A drone's propeller is held down on its motor by two screws, and this part spreads their force over the plastic hub. Datum: the hub's top face, on the rotor's axis.

- Hub: glass-filled nylon, 21.4 mm across at the top, 4.5 mm thick.
- The 4 mm motor shaft stands 2 mm above the datum.
- Two M3 × 14 countersunk screws, 6 mm to each side of the axis, go through the hub into 7.5 mm of thread below it.
- The propeller pulls upward with up to 23 N and takes up to 0.5 N m, at up to 7,100 rpm.
- Nothing may stand proud that could catch a finger or upset the balance.
- Propellers are changed in the field. 6,000 a year.

Screw heads straight on nylon would sink in and lose their grip, so a stiff disc goes between. It is turned from 6061 bar, since it is round and must run true.

The disc is 23 mm across and covers the whole hub. At 2.5 mm thick it takes countersinks 1.7 mm deep, so the screw heads lie flush. That thickness also leaves the 14 mm screws 7 mm in the thread below, just short of its 7.5 mm. The upper edge is bevelled in two steps.

A 4.1 mm hole passes the shaft with 0.05 mm all round, and the shaft's tip ends 0.5 mm below the top face. The shaft centres the propeller itself, so the cap needs no tighter fit. The lift is only about 12 N per screw. The torque, if friction failed, would be 0.5 / 0.012 = 42 N on each.

The model, in build123d:

```python
"""Propeller cap."""

import math
from collections import namedtuple
from build123d import *

Hole = namedtuple("Hole", "at along d depth kind", defaults=["drill"])
PITCH = {2.5: 0.45, 3: 0.5, 4: 0.7, 12: 1}
CLEAR = {2.2: 2.5, 2.5: 2.9, 3: 3.4, 4: 4.5}
UP = (0, 0, 1)
DOWN = (0, 0, -1)
CUT = Mode.SUBTRACT
PROP_SCREWS = [(-6, 0), (6, 0)]  # M3 at the usual 12 mm
SHAFT_D = 4
CAP_BORE = SHAFT_D + 0.1
CAP_T = 2.5
CAP_PROFILE = [(0, 0), (11.5, 0), (11.5, 1), (10.8, 2), (9.6, CAP_T), (0, CAP_T)]
CAP_HOLES = [Hole((0, 0, CAP_T), DOWN, CAP_BORE, CAP_T), *(Hole((x, y, CAP_T), DOWN, CLEAR[3], CAP_T, "sunk") for x, y in PROP_SCREWS)]


def rod(d, z0, z1, at=((0, 0),), on=Plane.XY, draft=0, mode=Mode.ADD):
    """Round bosses or bores, d across at z0; with draft they narrow toward z1."""
    height = abs(z1 - z0)
    radii = [d / 2, d / 2 - height * math.tan(math.radians(draft))][::1 if z1 > z0 else -1]
    with Locations(*(on.location * Pos(x, y, (z0 + z1) / 2) for x, y in at)):
        if draft:
            Cone(*radii, height, mode=mode)
        else:
            Cylinder(d / 2, height, mode=mode)


def outline(points, radius=0):
    """A polygon with rounded corners."""
    clockwise = sum(a[0] * b[1] - a[1] * b[0] for a, b in zip(points, [*points[1:], points[0]])) < 0
    with BuildSketch() as shape:
        Polygon(*(points[::-1] if clockwise else points), align=None)
        if radius:
            fillet(shape.vertices(), radius)
    return shape.sketch


def turned(profile, at=(0, 0, 0), mode=Mode.ADD):
    revolve(Pos(at) * (Plane.XZ * outline(profile)), Axis(at, UP), mode=mode)


def drilled(holes):
    for hole in holes:
        face = Plane(hole.at, z_dir=hole.along)
        rod(hole.d, 0, hole.depth, on=face, mode=CUT)
        if hole.kind == "tap":
            rod(hole.d - PITCH[hole.d], 0, hole.depth + 3 * PITCH[hole.d], on=face, mode=CUT)
        if hole.kind == "ream":
            rod(round(hole.d - 0.2, 1), 0, hole.depth + 0.9, on=face, mode=CUT)
        if hole.kind == "sunk":
            rod(2 * hole.d, 0, hole.d / 2, on=face, draft=45, mode=CUT)


with BuildPart() as cap:
    turned(CAP_PROFILE)
    drilled(CAP_HOLES)

result = cap.part
```
